Each side of a robot's upper arm is open for a belt or for wiring and needs a removable, wipe-clean cover in gloss white that closes on a foam gasket squeezed from 1.5 to 1 mm. The casting's flat rim is an oval of 58 mm radius at the datum and 56 mm radius 188 mm above it, with M4 threads 8.7 mm deep at (±49.6, 178), (±51.5, -2) and (0, -51.5) mm. Over that rim, pulleys of 27 mm radius stand 17 mm high at (0, 188) and (0, -12), with screw heads up to 21 mm high within 9 mm of the upper axis; oil mist and cleaners reach the outside, nothing bears on it, and 2,400 are needed a year.

At 2,400 a year a mould pays, and white PC-ABS from a polished cavity needs no paint. The rim is symmetrical, so one mould serves both sides of the arm.

The cover is a dome 24.5 mm high with 3 mm walls. Above the upper pulley it leaves 1.5 mm over the screw heads. Its flanks rise steeply before they round over, which keeps them clear of the pulleys' edges. The dome narrows from the rim up, so it draws from the mould without slides.

The screws sit in scallops that run out through the rim. They give a driver straight access and open the same way as the mould. There are 4 mm of plastic under each head, and below it a collar, 6.5 mm across and 1 mm high, stops on the casting. The screw thus clamps solid plastic on metal, and the gasket gets its set squeeze.

CAD program (build123d, mm):

```python
"""Arm cover. The rim's datum lies at (0, 152); z = 0 is the cover's edge, 1 mm above the casting's rim."""

import math
from collections import namedtuple
from build123d import *

ARM_L = 340  # y of the upper axis
FRONT = (1, 0, 0)
RIGHT = (0, -1, 0)
UP = (0, 0, 1)
COVER_WALL = 3
COVER_SEAT = 4  # under a cover screw's head
GASKET_T = 1
COLLAR = {3: 5.4, 4: 6.5}  # by screw size: across the collars that stop on the casting
CLEAR = {2.5: 2.9, 3: 3.4, 4: 4.5, 5: 5.5, 6: 6.6, 8: 9, 10: 11}
HEAD = {2.5: (4.5, 2), 3: (5.5, 2.5), 4: (7, 3), 5: (8.5, 4), 6: (10, 5), 8: (13, 6), 10: (16, 8)}  # ISO 4762: across, key
OVAL = [(0, 152, 58), (0, ARM_L, 56)]
Cover = namedtuple("Cover", "rim seam height ridge m inset near")
ARM_COVER = Cover(OVAL, 86, 24.5, [c[:2] for c in OVAL], 4, 6.5, [(-50, 330), (50, 330), (-51, 150), (51, 150), (0, 98)])


def face_at(way, at):
    """A face that looks along way, at that coordinate. Places on it are (x, y), (x, z) or (y, z) of the link."""
    return {UP: Plane.XY.offset(at), RIGHT: Plane.XZ.offset(-at), FRONT: Plane.YZ.offset(at)}[way]


def outline(circles, inset=0.0):
    """Circles (x, y, r), taken counter-clockwise and joined by tangents. A negative r is a hollow."""
    rounds = [(Vector(x, y), r - inset) for x, y, r in circles]
    pairs = list(zip(rounds, rounds[1:] + rounds[:1]))
    out = [(b - a).normalized().rotate(Axis.Z, -math.degrees(math.acos((ra - rb) / (b - a).length))) for (a, ra), (b, rb) in pairs]
    edges = []
    for k, ((a, ra), (b, rb)) in enumerate(pairs):
        edges.append(Edge.make_tangent_arc(a + out[k - 1] * ra, out[k - 1].rotate(Axis.Z, 90), a + out[k] * ra))
        edges.append(Edge.make_line(a + out[k] * ra, b + out[k] * rb))
    return Wire(edges)


def rod(at, way, d, length, tip=None):
    plane = Plane(at, z_dir=way)
    return Solid.make_cone(d / 2, tip / 2, length, plane) if tip else Solid.make_cylinder(d / 2, length, plane)


def cover_screws(cover):
    """(x, y, way out x, way out y) of a cover's screws, on the line that runs inside its rim."""
    line, spots = outline(cover.rim, cover.inset), []
    for near in cover.near:
        at = line.closest_points(Vertex(*near, 0))[0]
        out = (outline(cover.rim).closest_points(Vertex(*at))[0] - at).normalized()
        spots.append((round(at.X, 1), round(at.Y, 1), out.X, out.Y))
    return spots


def dome(cover, fullness, wall=0.0):
    """Contours that draw in from the rim toward the ridge. fullness(point): 2 is an ellipse, more is squarer."""
    line, ridge = outline(cover.rim, 0.3 + wall), Edge.make_spline([Vector(p) for p in cover.ridge])
    start = line.param_at_point(line.closest_points(Vertex(0, 0, 0))[0])
    rim = [line.position_at((start + k / 64) % 1) for k in range(64)]
    crest = [ridge.closest_points(Vertex(*p))[0] for p in rim]
    contours = []
    for level in (1 - (1 - k / 13) ** 2.2 for k in range(14)):
        z = Vector(0, 0, level * (cover.height - wall) - (1 - level) * 0.5 * wall)
        left = [0.08 + (0.92 - 0.02 * level) * (1 - level ** fullness(p)) ** (1 / fullness(p)) for p in rim]
        contours.append(Wire([Edge.make_spline([c + (p - c) * f + z for p, c, f in zip(rim, crest, left)], periodic=True, parameters=list(range(65)))]))
    return Solid.make_loft(contours)


def scallops(screws, m, z0, z1, wall=0.0):
    """Drafted recesses that run from the screw seats out through the rim; with wall, the bosses behind them."""
    r = HEAD[m][0] / 2 + 0.8 + wall
    slots = [[(x, y, r), (x + 12 * nx, y + 12 * ny, r + 0.5)] for x, y, nx, ny in screws]
    return [Solid.make_loft([face_at(UP, z) * outline(slot, (COVER_SEAT - z) * 0.02) for z in (z0, z1)], ruled=True) for slot in slots]


def shell(outer, inner, screws, m, height):
    """The outside of a cover with the collars that it stops on, and the room under it."""
    with BuildPart() as outside:
        add(outer)
        add(scallops(screws, m, COVER_SEAT, height + 2), mode=Mode.SUBTRACT)
        add([rod((x, y, 0), UP, CLEAR[m], COVER_SEAT + 1, CLEAR[m] + 0.2) for x, y, *_ in screws], mode=Mode.SUBTRACT)
        with BuildSketch(), Locations([s[:2] for s in screws]):
            Circle(COLLAR[m] / 2)
            Circle(CLEAR[m] / 2, mode=Mode.SUBTRACT)
        extrude(amount=-GASKET_T)
    with BuildPart() as room:
        add(inner)
        add(scallops(screws, m, -3, height + 2, COVER_WALL - 0.5), mode=Mode.SUBTRACT)
    return outside.part, room.part


def arm_cover_shell():
    return shell(*[dome(ARM_COVER, lambda p: 2.5, wall) for wall in (0, COVER_WALL)], cover_screws(ARM_COVER), ARM_COVER.m, ARM_COVER.height)


def moulding(outside, room):
    with BuildPart() as cover:
        add(outside)
        add(room, mode=Mode.SUBTRACT)
    return cover.part


result = moulding(*arm_cover_shell())
```
